- Joins the two front casters of a 650 kg driverless truck and rocks about a central pivot, so that both stay on the floor.
- Datum: floor on the centre line; y sideways, z up.
- Pivot at z 85: a shaft with a 20 mm spigot and a 54 mm flange, with four M6 threads, 8 deep, on a 40 mm circle.
- Casters swivel at y ±135, 8 mm ahead of the beam's middle plane. Their 12 mm pads, 74 wide along y, are welded underneath, top at z 142.
- Caster wheels: 100 mm across, 62 wide, 25 trail, free to swivel all round.
- Chassis floor at z 30 must stop the rocking at ±3 degrees.
- Up to 1.86 kN a caster, and steps of 5 mm taken at speed.
- 300 a year.

A straight bar at pivot height would stand in the way of the swivelling wheels. The beam is therefore a tee: a narrow web at the pivot, and arms that pass over the casters at z 142.

Twist decides the thickness. On a 5 mm step the wheel is pushed back with about 0.48 x 1.86 = 0.9 kN, 105 mm below the arm's middle. With the trail that makes about 126 N m in an arm 26 mm deep. In 12 mm plate this is some 135 MPa of shear before any shock; in 20 mm it is about 55. So it is 20 mm S355, laser cut, with knees rounded to 6 mm.

The pivot's screw holes are counterbored 8 mm deep. That leaves 12 mm under the heads, so M6 x 20 screws fill the flange's 8 mm of thread. Two sloped heels at the foot land flat on the chassis floor at 3 degrees, so no separate stops are needed.

The model, in CadQuery:

```python
"""Caster beam, drawn lying flat: x is the brief's y, y is its z, and z points ahead from the beam's middle plane."""

import math
import cadquery as cq

BASE_Z = 24
BASE_T = 6
FLOOR_Z = BASE_Z + BASE_T
PIVOT_Z = 85
SWING = 3
ARM_T = 12
ARM_TAIL_H = 20
ARM_BOLT_PCD = 40
ARM_PILOT = 20
BEAM_T, BEAM_SINK_D = 20, 11  # the trailing casters twist the beam's necks, so it is thicker than the 12 that its pivot screws clamp, and their heads are sunk
BEAM_HEEL = (28, 46)
BEAM_TOP, BEAM_WAIST_Z, BEAM_BELLY = 168, 70, (16, 45)  # the beam is a tee, and its casters swivel under its arms
FRONT_CASTER_Y = 135
FRONT_CASTER = (100, 130, 168)  # wheel, height, hole in the base plate
CASTER_PAD_T = ARM_T
CLEAR = {3: 3.4, 4: 4.5, 5: 5.5, 6: 6.6, 8: 9}  # ISO 273 clearance holes
LEAD_IN = 0.5  # the chamfer at the mouth of a seat


def polar(radius, angle):
    return radius * math.cos(math.radians(angle)), radius * math.sin(math.radians(angle))


def heel(pivot, reaches, side):
    """The corners of a face that lands flat on the base plate at the end of the swing."""
    cos, sin = polar(1, SWING)
    return [(pivot + side * reach, PIVOT_Z + (reach * sin - PIVOT_Z + FLOOR_Z) / cos) for reach in reaches]


FRONT_PAD_TOP = FRONT_CASTER[1] + CASTER_PAD_T

tail, knee = FRONT_CASTER_Y + 40, FRONT_CASTER_Y - 45
side = [BEAM_BELLY, *heel(0, BEAM_HEEL, 1), (BEAM_HEEL[1], BEAM_WAIST_Z), (knee, FRONT_PAD_TOP), (tail, FRONT_PAD_TOP),
        (tail, FRONT_PAD_TOP + ARM_TAIL_H), (knee, BEAM_TOP)]

beam = (
    cq.Workplane("XY")
    .polyline(side + [(-y, z) for y, z in side[::-1]])
    .close()
    .extrude(BEAM_T / 2, both=True)
)

# every corner is rounded but the outer ones of the caster pads
beam = (
    beam.edges("|Z")
    .filter(lambda e: abs(e.Center().x) < tail - 1 or e.Center().y > FRONT_PAD_TOP + 1)
    .fillet(6)
)

# the holes for the pivot shaft's spigot and screws
beam = (
    beam.faces(">Z")
    .workplane(origin=(0, PIVOT_Z, 0))
    .hole(ARM_PILOT)
    .polarArray(ARM_BOLT_PCD / 2, 45, 360, 4)
    .cboreHole(CLEAR[6], BEAM_SINK_D, BEAM_T - ARM_T)
)
beam = beam.faces("<Z").edges(cq.selectors.RadiusNthSelector(-1)).chamfer(LEAD_IN)

result = beam
```
